- Guards a turning shaft, 8 mm in diameter, that runs under a scanner's arm from a motor to a gear head.
- Datum: the gear head's rear face.
- The motor's mount begins at 381 mm.
- Arm: a slotted beam 50 mm wide, from 100 mm onward. Its underside has a central groove for M5 nuts.
- Shaft axis: 23 mm below the beam's underside, on its centre line.
- Lowest limit: foam that passes 55 mm below the beam's underside.
- Cables and sleeves must not reach the shaft. There is no other load.
- It is fitted from below, with the arm in place. The shaft goes in afterwards, lengthwise from the gear head's end.
- Yearly need: 6.

A closed section keeps leads off the shaft from every side, and stock rectangular tube is cheaper than a folded cover. I use 6063 tube, 50 mm wide like the beam, 40 mm high, with 2 mm walls. It ends 15 mm above the passing foam.

The shaft runs 3 mm below the tube's middle, with 11 mm from its surface to the lower wall. The heads of the fixing screws hang inside, just under the upper wall, and stay well clear of it.

Two M5 clearance holes in the upper wall, at 140 and 320 mm, lie under the beam and meet its groove. Opposite each, a 12 mm hole in the lower wall lets the screw and its key through, so the tube is screwed on from below before the shaft goes in.

The length is 380 mm, 1 mm short of the space between head and mount. It is sawn and drilled.

The part in FreeCAD (millimetres):

```python
"""Shaft tube. z runs along it from the gear head's rear face, and +x points up to the beam."""

import FreeCAD as App
import Part
from FreeCAD import Vector

RIGHT = Vector(1, 0, 0)
CLEARANCE = {5: 5.5}

GRID = 50
TUBE_L, TUBE_H, TUBE_WALL = 380, 40, 2
TUBE_SCREWS = [Vector(TUBE_H / 2 - TUBE_WALL, 0, z) for z in (140, 320)]
TUBE_ACCESS = [Vector(-TUBE_H / 2, 0, spot.z) for spot in TUBE_SCREWS]


def cut_holes(shape, d, spots, depth, way):
    return shape.cut([Part.makeCylinder(d / 2, depth, spot, way) for spot in spots])


tube = Part.makeBox(TUBE_H, GRID, TUBE_L, Vector(-TUBE_H / 2, -GRID / 2, 0))
tube = tube.cut(Part.makeBox(TUBE_H - 2 * TUBE_WALL, GRID - 2 * TUBE_WALL, TUBE_L,
                             Vector(-TUBE_H / 2 + TUBE_WALL, -GRID / 2 + TUBE_WALL, 0)))
tube = cut_holes(tube, CLEARANCE[5], TUBE_SCREWS, TUBE_WALL, RIGHT)
tube = cut_holes(tube, 12, TUBE_ACCESS, TUBE_WALL, RIGHT)

result = tube
Part.show(result)
```
